On each side of a wheeled street machine, a rail joins two upright posts and carries the edge of a sloping control console. Take the rear post's front face as datum: the front post's rear face is parallel to it, 222.5 mm ahead, and the rail's top must fall forward at 34° from horizontal between them. A handle of 20 mm round tube is rooted in the rail 95 and 208 mm ahead of the datum, 18 mm below the top measured square to the slope; its grip runs 46 mm outside the rail's outer face and takes a 250 N downward hand load. Two screw tabs for a side panel hang from the lower edge, 80 and 180 mm ahead. The posts are 25 mm wide, the machine lives outdoors, and 300 rails are needed a year.

The rail has to span a short gap at a slope and hold a handle that tries to twist it. A closed box section suits both, so I use 50 x 25 mm S355 tube with a 1 mm wall, as wide as the posts.

Both ends are mitred to stand vertical, so they meet the posts over their full depth. The load is small for this section: 250 N at mid-span gives 250 x 222.5 / 4 = 13.9 N m, under 10 MPa.

The thin wall matters at the handle. One root may carry the whole 250 N at 58.5 mm from the rail's middle, or 14.6 N m. The 20 mm holes therefore go through both side walls. The moment becomes a pair of forces, 14.6 / 0.024 = 608 N, in the plane of each wall, and no single 1 mm wall has to bend.

Sawing and drilling are all it needs before welding.

The part in CadQuery (millimetres):

```python
"""Desk rail. The solid's origin is on its centre line at the front post's rear face, 222.5 ahead of the datum; z runs up the slope to the rear post, and x points up, square to the slope.
The constants are places in the machine, where x runs rearward and the datum is at x = -320."""

import math
import cadquery as cq


def cos(degrees):
    return math.cos(math.radians(degrees))


def tan(degrees):
    return math.tan(math.radians(degrees))


LIGHT = 20
SQUARE, DEEP, BOX_RADIUS = 25, 50, 2
LIGHT_WALL = 1
FRONT_X = -555
REAR_POST_X = -295
DESK_SLOPE = 34

DESK_REAR, DESK_FRONT = REAR_POST_X - DEEP / 2, FRONT_X + SQUARE / 2
LENGTH = (DESK_REAR - DESK_FRONT) / cos(DESK_SLOPE)

# each handle goes through both walls of its rail, 18 below the slope
HANDLE_X = DEEP / 2 - 18
HANDLE_ROOTS = [(HANDLE_X, (x - DESK_FRONT) / cos(DESK_SLOPE) + HANDLE_X * tan(DESK_SLOPE)) for x in (-415, -528)]

stock = LENGTH + 2 * DEEP
bore = (
    cq.Workplane("XY", origin=(0, 0, -DEEP))
    .rect(DEEP - 2 * LIGHT_WALL, SQUARE - 2 * LIGHT_WALL)
    .extrude(stock)
    .edges("|Z")
    .fillet(BOX_RADIUS - LIGHT_WALL)
)
piece = (
    cq.Workplane("XY", origin=(0, 0, -DEEP))
    .rect(DEEP, SQUARE)
    .extrude(stock)
    .edges("|Z")
    .fillet(BOX_RADIUS)
    .cut(bore)
)

# the mitred ends stand upright against the posts
rise = DEEP * tan(DESK_SLOPE)
between_posts = (
    cq.Workplane("XZ")
    .polyline([(-DEEP, -rise), (DEEP, rise), (DEEP, LENGTH + rise), (-DEEP, LENGTH - rise)])
    .close()
    .extrude(SQUARE, both=True)
)
handle_holes = (
    cq.Workplane("XZ")
    .pushPoints(HANDLE_ROOTS)
    .circle(LIGHT / 2 + 0.01)
    .extrude(SQUARE, both=True)
)

result = piece.intersect(between_posts).cut(handle_holes)
```
